Drive wheel body for a robotic mower, between a steel bush and a soft tyre. Datum: the hub's inner end on the axle; sizes along the axle count outward, in mm.

- The bush runs from 0 to 16: round, 16 across, with a hexagon of 19 across flats from 2.5 to 13.5. A 15 mm washer must reach its outer end.
- The tyre is moulded on afterwards, from -12 to 30, on a 180 diameter.
- A cover closes the outside. It rests at 27.5 on a radius of 82 to 84, and has an inner ring with a 32.6 radius throat at 23. It must snap on by hand and come off with a screwdriver.
- The gearmotor's nose, 29 across, ends at -4.5.
- Carries 42 N, three times that over kerbs, and 4.4 N m.
- Outdoors, 120,000 a year.

Moulding suits a body that must grip a bush, carry a tyre and hold a cover without extra parts. PP-GF30 is stiff and doesn't swell in wet grass. The hub, 25 mm across, is moulded round the bush and takes the 4.4 N m on its hexagon.

A dished wall, 3.5 mm thick, joins hub and rim and is open toward the mower, so one core forms the inside. Twelve ribs, 2 mm thick, run from hub to rim. Twelve short ones between them, from 55 mm radius outward, cut the rim's free span to about 21 mm, which keeps it round under the tyre and over kerbs.

Six hooks, 9 mm wide, stand in the dish at 32.5 mm radius and catch the cover's ring with barbs of 0.7 mm. Their undersides slope at 45 degrees, so the cover lets go when prised. Windows in the dish let the core form those undersides without slides.

The model, in CadQuery:

```python
"""Wheel. z runs outward along the axle from the mower's middle; the brief's datum, the hub's inner end, lies at z = 142."""

import math
import cadquery as cq

FRAME_WALL = 3.5
COVE, RIB_COVE = 1.2, 0.8  # inside corners of mouldings: between walls; at ribs, and where room is short
SHUT = 3
RIM_R = 90
TYRE_Z = (130, 151, 172)
DISH, WHEEL_HUB, WHEEL_RIBS, WHEEL_RIB_T = [(79, 169.5), (44, 156)], (142, 158), 12, 2
SHORT_RIB_R = 55  # short ribs carry the rim between the spokes
SNAP_R, SNAP_Z, SNAP_BEAD, HOOKS, HOOK_W = 32.5, 165, 0.6, 6, 9
BUSH_D = 16
BUSH_FLATS = 19
BUSH_END = 2.5
BOSS_D = 25


def tan(degrees):
    return math.tan(math.radians(degrees))


def polar(r, degrees):
    return r * math.cos(math.radians(degrees)), r * math.sin(math.radians(degrees))


def ring_of(r, count, start=0):
    return [polar(r, start + 360 * k / count) for k in range(count)]


def outline(corners, inset=0.0):
    """A closed wire of lines and corner arcs in x and z, moved inward by inset; corners run anticlockwise from a sharp one."""
    spots = [cq.Vector(c[0], c[1], 0) for c in corners]
    bends = []
    for k, corner in enumerate(corners):
        come = (spots[k] - spots[k - 1]).normalized()
        go = (spots[(k + 1) % len(spots)] - spots[k]).normalized()
        turn = math.atan2(come.cross(go).z, come.dot(go))
        tip = spots[k] + cq.Vector(0, 0, 1).cross(come + go) * (inset / (1 + come.dot(go)))
        if len(corner) > 2:
            r = corner[2] - inset * math.copysign(1, turn)
            leg = r * math.tan(abs(turn) / 2)
            middle = tip + (go - come).normalized() * (r * (1 / math.cos(turn / 2) - 1))
            bends.append((tip - come * leg, middle, tip + go * leg))
        else:
            bends.append((tip,))
    path = cq.Workplane("XZ").moveTo(bends[0][0].x, bends[0][0].y)
    for bend in bends[1:]:
        path = path.lineTo(bend[0].x, bend[0].y)
        if len(bend) > 1:
            path = path.threePointArc((bend[1].x, bend[1].y), (bend[2].x, bend[2].y))
    return path.close()


def turned(profile, inset=0.0):
    """An outline in r and z, revolved about z."""
    return outline(profile, inset).revolve(360, (0, 0, 0), (0, 1, 0))


def block(length, width, z0, z1, draft, x=0):
    """A rectangle at z0, narrowing toward z1 by the draft angle."""
    shrink = 2 * (z1 - z0) * tan(draft)
    return (
        cq.Workplane("XY", origin=(0, 0, z0))
        .moveTo(x, 0)
        .rect(length, width)
        .workplane(offset=z1 - z0)
        .moveTo(x, 0)
        .rect(length - shrink, width - shrink)
        .loft(ruled=True)
    )


def about_z(shape, count, start=0):
    return cq.Workplane("XY").newObject(
        [shape.rotate((0, 0, 0), (0, 0, 1), start + 360 * k / count).val() for k in range(count)]
    )


def join(body, addition, cove, sharp=lambda edge: False):
    """Fuses the addition to the body and rounds the inside corners where they meet, save the sharp ones."""
    sides = body.val(), cq.Compound.makeCompound(addition.solids().vals())

    def at_joint(edge):
        spot = cq.Vertex.makeVertex(*edge.positionAt(0.5).toTuple())
        return all(spot.distance(side) < 1e-3 for side in sides)

    return body.union(addition).edges().filter(lambda edge: at_joint(edge) and not sharp(edge)).fillet(cove)


def wheel_body(inset=0.0):
    (r0, z0), (r1, z1) = DISH
    shoulder = inset + COVE
    return turned([(-inset, TYRE_Z[0] - 2 * inset), (RIM_R, TYRE_Z[0] - 2 * inset), (RIM_R - 0.6, z0, shoulder), (r0, z0, 6), (r1, z1, 10), (-inset, z1)], inset)


def hook_width():
    """A hook and its window taper alike."""
    low = DISH[1][1] - 5
    spread = (SNAP_Z - low) * tan(SHUT)
    return block(14 + spread, HOOK_W + spread, low, SNAP_Z + 5, SHUT, x=SNAP_R)


def hook_windows():
    """The core reaches through the dish to form the underside of each barb, a ramp of 45 degrees that lets the cover go when it is prised."""
    low, shoulder = DISH[1][1] - 5, SNAP_Z + 0.4
    ring = turned([(SNAP_R - 0.2, low), (SNAP_R + 3.3, low), (SNAP_R + 2.4, shoulder + 0.9), (SNAP_R + 0.9, shoulder + 0.9), (SNAP_R - 0.05, shoulder - 0.05)])
    return about_z(ring.intersect(hook_width()), HOOKS)


def bush_outline():
    return ring_of(BUSH_FLATS / math.sqrt(3), 6, 30)


def bush_body():
    z0, z1 = WHEEL_HUB
    flats = (
        cq.Workplane("XY", origin=(0, 0, z0 + BUSH_END))
        .polyline(bush_outline())
        .close()
        .extrude(z1 - z0 - 2 * BUSH_END)
    )
    return cq.Workplane("XY", origin=(0, 0, z0)).circle(BUSH_D / 2).extrude(z1 - z0).union(flats)


shoulder, floor = SNAP_Z + 0.4, DISH[1][1]
wheel = wheel_body().cut(wheel_body(FRAME_WALL))

hub_length = WHEEL_HUB[1] - WHEEL_HUB[0]
boss = cq.Workplane(
    obj=cq.Solid.makeCone(BOSS_D / 2, BOSS_D / 2 + hub_length * tan(0.5), hub_length, cq.Vector(0, 0, WHEEL_HUB[0]), cq.Vector(0, 0, 1))
)
wheel = join(wheel, boss, COVE)

rib = (
    cq.Workplane("XZ")
    .polyline([(7, WHEEL_HUB[0] + 3), (RIM_R - 1, TYRE_Z[0] + 3), (RIM_R - 1, TYRE_Z[2]), (7, TYRE_Z[2])])
    .close()
    .extrude(2, both=True)
    .intersect(block(200, WHEEL_RIB_T, TYRE_Z[0], TYRE_Z[2], -0.5))
    .intersect(wheel_body(FRAME_WALL / 2))
)
short_rib = rib.intersect(block(2 * (RIM_R - SHORT_RIB_R), 10, TYRE_Z[0], TYRE_Z[2], -3, x=RIM_R))


def first_rib_end(edge):
    """The inner end of the short rib on +x meets the dish in a sharp corner."""
    spot = edge.Center()
    return abs(spot.y) < WHEEL_RIB_T / 2 and 0 < spot.x < SHORT_RIB_R


wheel = join(wheel, about_z(rib, WHEEL_RIBS, 15).add(about_z(short_rib, WHEEL_RIBS)), RIB_COVE, first_rib_end)

hook = turned([(SNAP_R - 1.7, floor - 1), (SNAP_R, floor - 1), (SNAP_R, shoulder), (SNAP_R + SNAP_BEAD + 0.1, shoulder),
               (SNAP_R + SNAP_BEAD + 0.1, shoulder + 1.2), (SNAP_R - 0.4, shoulder + 3.6), (SNAP_R - 1.5, shoulder + 3.6)])
wheel = wheel.union(about_z(hook.intersect(hook_width()), HOOKS))  # the cover snaps over these
wheel = wheel.cut(hook_windows()).cut(bush_body())

result = wheel
```
